- Bottom side member of a sweeper's welded cab, and the threshold the driver steps over.
- Datum: its underside, 12 mm above the chassis deck.
- It joins the front post, which leans 6 degrees forward, to an upright rear post. The gap is 1,242 mm at 60 mm height.
- An 8 mm floor plate meets its inner face from 108 to 116 mm up.
- A 50 mm square door post stands on top, 696 mm behind the front end.
- Mount pedestals begin 57 mm inboard of the cab's outer face.
- Loads: a 1.2 kN step at mid-length; a 1.35 kN m sideways moment from the door post when the roof is pushed.
- Wet boots and road spray. 300 a year.

The door post tries to twist the sill, so a closed section suits it better than a folded channel. I choose S355 hollow section, 50 × 120 × 3 mm. The twist gives 1.35 kN m/(2 × 47 × 117 × 3 mm³) = 41 MPa of shear, even if one end takes it all. The step load bends it at only about 13 MPa.

The 50 mm width matches the door post and stays clear of the pedestals. The 120 mm height brings the top just above the floor, so the floor's edge can be welded to its inner wall.

The tube is sawn square at the rear and at 6 degrees at the front. It has no holes and is painted with the finished cab.

CAD program (CadQuery, mm):

```python
"""Sill. The origin is the middle of its front end, 60 mm above the underside; x runs to the rear."""

from math import cos, radians, tan
import cadquery as cq

CAB_L = 1336
LEAN = 6
POST = 50
SILL = 120


def cosd(angle):
    return cos(radians(angle))


def tand(angle):
    return tan(radians(angle))


def lean_u(offset, w):
    """Where a line that lies offset behind the cab's leaning front crosses the height w."""
    return offset / cosd(LEAN) - w * tand(LEAN)


def box_tube(length, w, h, wall, start=0, end=0):
    """Hollow section along x, w wide in y and h high in z, with mitred ends."""
    plane, a, b = cq.Workplane("YZ", origin=(-h, 0, 0)), h / 2 * tand(start), h / 2 * tand(end)
    outer = plane.rect(w, h).extrude(length + 2 * h).edges("|X").fillet(2 * wall)
    inner = plane.rect(w - 2 * wall, h - 2 * wall).extrude(length + 2 * h).edges("|X").fillet(wall)
    mitre = (
        cq.Workplane("XZ")
        .polyline([(-2 * a, -h), (length - 2 * b, -h), (length + 2 * b, h), (2 * a, h)])
        .close()
        .extrude(w, both=True)
    )
    return outer.cut(inner).intersect(mitre)


result = box_tube(CAB_L - POST - lean_u(POST, SILL / 2), POST, SILL, 3, -LEAN)
```
